An air cylinder flips a robot's tool through 90°; you design the lever between them. Origin on the pivot axis, x along it, z up, tool face down.

- Shaft: 25 mm, through the pivot. The housing's side plates leave 164 mm of width.
- Cylinder rod: eye 21 mm wide and 28 mm in diameter, on a 16 mm pin 50 mm long, 60 mm from the pivot and 45° above +y. From the pin the rod runs up to a swivel at y = 20, z = 297; its first 65 mm are flat, 14 mm deep, and the rest is 25 mm round. Force up to 3.85 kN from the air, and 6.9 kN on a 46 mm lever if the robot runs into its end stop.
- Tool plate: back face at z = -65, with M8 screws at x = ±13, y = ±19 that reach 15 mm past it.
- Stop: after the flip towards -y, a fixed screw head at y = -40, z = +32 must meet a flat face.

It rides at the end of a fast arm, so mass matters. 60 a year.

Hub, fork and foot in one milled block avoid joints in the path of the flip torque. 6061-T6 keeps it light.

The block is 50 mm wide. A 22 mm slot takes the 21 mm eye and leaves two 14 mm cheeks; the pin presses on them with at most 6,900/(2 x 14 x 16) = 15 MPa. The pin's hole is 15.97 mm for a press fit, so the pin can't wander and the eye does the turning. The slot ends 22 mm from the pivot, leaving 9.5 mm of metal over the shaft's bore. After the flip the rod's middle line lies 39.5 mm from the pivot, so its flat end clears the hub by only 39.5 - 7 - 32 = 0.5 mm; the hub can't grow there.

Below the 32 mm hub radius, a straight foot 64 mm wide runs down to the tool plate. Its flank lies 32 mm from the pivot, so after 90° it is the flat that meets the stop.

Four M8 threads, 18 mm deep, hold the plate. At the end stop a pair takes 6.9 x 46/38 = 8.4 kN, 4.2 kN a screw.

The model, in build123d:

```python
"""Crank. The brief's origin, on the pivot axis, is at y = 105, z = 85 here."""

import math
from build123d import *

PITCH = {3: 0.5, 4: 0.7, 5: 0.8, 6: 1, 8: 1.25, 10: 1.5, 12: 1.75, 16: 2, 20: 2.5}
FLIP = 90
PIVOT = (105, 85)
CRANK = 60
HUB_R = 32
FORK = (22, 38)
CRANK_PIN = (PIVOT[0] + CRANK * math.cos(math.radians(FLIP / 2)), PIVOT[1] + CRANK * math.sin(math.radians(FLIP / 2)))
CRANK_HALF = 25
CRANK_PIN_HOLE = 15.97
TOOL_Z = (-30, 20)
TOOL_CHEEK_X = 100
TOOL_CHEEK_T = 20
CUT = Mode.SUBTRACT


def point(axis, level, u, v):
    """u and v are the other two coordinates, in the order x, y, z."""
    return {"x": (level, u, v), "y": (u, level, v), "z": (u, v, level)}[axis]


def on(side, level, spots):
    """Places on a face that looks toward side ("+z", "-y"), with their z out of the face."""
    way = point(side[1], 1 if side[0] == "+" else -1, 0, 0)
    return [Plane(point(side[1], level, *spot), z_dir=way).location for spot in spots]


def grid(us, vs):
    return [(u, v) for u in us for v in vs]


def pair(half, middle=0):
    return (middle - half, middle + half)


def rectangle(us, vs, r=0):
    return [(us[0], vs[0], r), (us[1], vs[0], r), (us[1], vs[1], r), (us[0], vs[1], r)]


def boss(places, d, span, mode=Mode.ADD):
    with Locations(*[p * Pos(0, 0, sum(span) / 2) for p in places]):
        Cylinder(d / 2, abs(span[1] - span[0]), mode=mode)


def drill(places, d, depth, below=0):
    boss(places, d, (-below - depth, -below), CUT)


def tap(places, m, depth, below=0, blind=False):
    drill(places, m, depth, below)
    if blind:
        drill(places, m - PITCH[m], 3 * PITCH[m], below + depth)


TOOL_GRIP = 25
TOOL_SCREWS = on("-z", TOOL_Z[1] - TOOL_GRIP, grid(pair(TOOL_CHEEK_X + TOOL_CHEEK_T / 2) + pair(13), pair(19, PIVOT[0])))

(y, z), lug = PIVOT, 16
with BuildPart() as p:
    with BuildSketch(Plane.YZ) as side:
        with Locations(PIVOT):
            Circle(HUB_R)
        with Locations(CRANK_PIN):
            Circle(lug)
        with Locations(((y + CRANK_PIN[0]) / 2, (z + CRANK_PIN[1]) / 2)):
            Rectangle(CRANK, 2 * lug, rotation=FLIP / 2)
        Polygon(*[c[:2] for c in rectangle(pair(HUB_R, y), (TOOL_Z[1], z))], align=None)
        fillet([v for v in side.vertices() if abs(math.dist((v.X, v.Y), PIVOT) - HUB_R) < 0.01 and v.Y > z + 1], 11)
    extrude(amount=CRANK_HALF, both=True)
    with Locations(Pos(0, *CRANK_PIN) * Rot(FLIP / 2, 0, 0)):
        Box(FORK[0], 2 * FORK[1], 70, mode=CUT)
    drill(on("+x", CRANK_HALF, [PIVOT]), 25, 2 * CRANK_HALF)
    drill(on("+x", CRANK_HALF, [CRANK_PIN]), CRANK_PIN_HOLE, 2 * CRANK_HALF)
    tap([q for q in TOOL_SCREWS if abs(q.position.X) < CRANK_HALF], 8, 18, TOOL_GRIP, blind=True)

result = p.part
```
